A battery tester slides into a 19-inch rack on ledges. At each front corner it needs a bracket that ties it to the rack's rail and gives the hands something to pull when the unit is exchanged. One part must serve left and right: two per tester, 960 a year.

Heights are from the lower edge of the tester's three rack units, which are 133.35 mm high.

- Case: 428 mm wide. M3 screws pass into its side 16 mm behind the front face, at heights 23.2 and 109.2.
- Rails: front face 2 mm behind the case's front, 450 mm open between them. M6 threads at 38.1 and 95.25, in columns 465.1 apart. Overall front width is 482.6.
- Other panels fill the units above and below.

The ledges carry the weight, estimated at 26 kg. With friction taken as 0.3, drawing the tester out needs 26 x 9.81 x 0.3 / 2 = 38 N at each bracket.

The bracket joins two faces at right angles, so it is a plain angle of 2 mm galvanised steel, laser-cut and bent once.

The front leg is 27.3 mm wide and brings the 428 mm case out to the standard 482.6. Its 2 mm fill the step between the case's front and the rail. The side leg runs 28 mm back along the case and passes the rail with 9 mm to spare. At 130 mm the angle stays within the three units.

On its own, the angle gives the hands no hold on a tester that is fully in: the front leg lies flat on the rail, which reaches 6.7 mm past its outer edge, and the panels above and below leave no room for fingers. The front leg therefore has two 3.4 mm holes, 7.5 mm out from the case's side and 50 mm above and below the middle, countersunk from behind. They take a bow handle of 8 mm bar, 100 mm between its screws and 40 mm deep, which leaves 32 mm for the fingers. Its M3 x 8 countersunk screws lie flush and so clear the rail. Its bar stays 1 mm clear of the rack screws' 12 mm heads, so these can be driven past it. The handle, with M3 threads 8 mm deep in its ends, is asked of the tester's designer: one per bracket, 960 a year.

The two holes begin 1.8 mm from the bend, which would pull them out of round, so they are drilled and countersunk after bending.

The handle pulls 5.5 mm out from the side leg, with 19 N at each screw. Even if only 11 mm of the leg's height bore each pull, the bend would see 19 x 5.5 / (11 x 2² / 6) = 14 N/mm².

To serve both sides it is alike above and below its middle. The rack's threads are centred 66.7 mm up, but the case's screws 66.2. The side holes are therefore upright slots of 6.4 x 3.4 mm, which give 1.5 mm either way. In front, two slots of 10 x 7 mm take the M6 rack screws.

The model, in build123d:

```python
"""Tester ear. Alike above and below its middle, so that it serves on either side.

Drawn for the right side. Origin at the case's front corner, at the ear's middle, 66.675 above the lower edge of the three units; x runs outward, y to the rear."""

from build123d import *

FRAME_T = 2
CLEAR = {3: 3.4, 4: 4.5, 5: 5.5, 6: 6.6, 8: 9}
SUNK_HEAD = 6.72  # ISO 10642 M3
U = 44.45
PANEL_W = 482.6
RACK_HOLE_X = 232.55
PANEL_HOLES = {2: (22.225, 66.675), 3: (38.1, 95.25), 4: (38.1, 139.7), 5: (38.1, 184.15), 7: (38.1, 273.05), 8: (38.1, 317.5)}
RACK_SLOT = 10, 7
CASE_W, TESTER_H = 428, 130
END_SCREW = 16
EAR_LEG = 28
EAR_SLOT = 6.4
EAR_HANDLE = 7.5, 100  # its screws: out from the case's side, and apart
END_SCREW_RISE = 22
Z = Vector(0, 0, 1)
CUT = Mode.SUBTRACT
CENTRE = [(0, 0)]


def outline(*corners):
    """A polygon of (u, v) corners; (u, v, radius) rounds one."""
    with BuildSketch() as sketch:
        Polygon(*[c[:2] for c in corners], align=None)
        for c in corners:
            if len(c) > 2:
                fillet(sketch.vertices().sort_by_distance((*c[:2], 0))[0], c[2])
    return sketch.sketch


def repeated(sketch, points):
    return Sketch([sketch.face().moved(Pos(*p)) for p in points])


def slots(long, wide, points=CENTRE, turn=0):
    with BuildSketch() as sketch:
        SlotOverall(long, wide, rotation=turn)
    return repeated(sketch.sketch, points)


def folded(t, *corners):
    """Section of sheet that lies to the left of the corners; inner radius t, or a corner's third number."""
    points = [Vector(*c[:2]) for c in corners]
    lefts = [Z.cross((b - a).normalized()) for a, b in zip(points, points[1:])]
    near, far = [], []
    for c, p, before, after in zip(corners, points, lefts[:1] + lefts, lefts + lefts[-1:]):
        q = p + (before + after) * (t / (1 + before.dot(after)))
        r, turn = c[2] if len(c) > 2 else t, before.cross(after).Z
        radii = ((), ()) if abs(turn) < 1e-9 else ((r + t,), (r,)) if turn > 0 else ((r,), (r + t,))
        near.append((p.X, p.Y, *radii[0]))
        far.append((q.X, q.Y, *radii[1]))
    return outline(*near, *far[::-1])


def rack_slots(units, xs=(-RACK_HOLE_X, RACK_HOLE_X), drop=0):
    return slots(*RACK_SLOT, [(x, z - drop) for x in xs for z in PANEL_HOLES[units]])


def prism(sketch, axis, start, end, mode=Mode.ADD):
    """Extrudes along an axis; the sketch is in (y, z), (x, z) or (x, y)."""
    low, high = sorted((start, end))
    plane = {"x": Plane.YZ.offset(low), "y": Plane.XZ.offset(-high), "z": Plane.XY.offset(low)}[axis]
    extrude(plane * sketch, amount=high - low, dir=plane.z_dir, mode=mode)


def end_screws(y):
    return [(y, END_SCREW_RISE), (y, TESTER_H - END_SCREW_RISE)]


with BuildPart() as ear:
    prism(folded(FRAME_T, (0, EAR_LEG), (0, 0), ((PANEL_W - CASE_W) / 2, 0)), "z", -TESTER_H / 2, TESTER_H / 2)
    prism(rack_slots(3, [RACK_HOLE_X - CASE_W / 2], 1.5 * U), "y", 0, FRAME_T, CUT)
    prism(slots(EAR_SLOT, CLEAR[3], [(y, z - TESTER_H / 2) for y, z in end_screws(END_SCREW)], 90), "x", 0, FRAME_T, CUT)
    handle_screws = [(EAR_HANDLE[0], side * EAR_HANDLE[1] / 2) for side in (-1, 1)]
    with Locations(*[Plane.XZ.offset(-FRAME_T).location * Pos(*p) * Rot(Y=180) for p in handle_screws]):  # from behind, after bending
        CounterSinkHole(CLEAR[3] / 2, SUNK_HEAD / 2, depth=10, counter_sink_angle=90)

result = ear.part
```
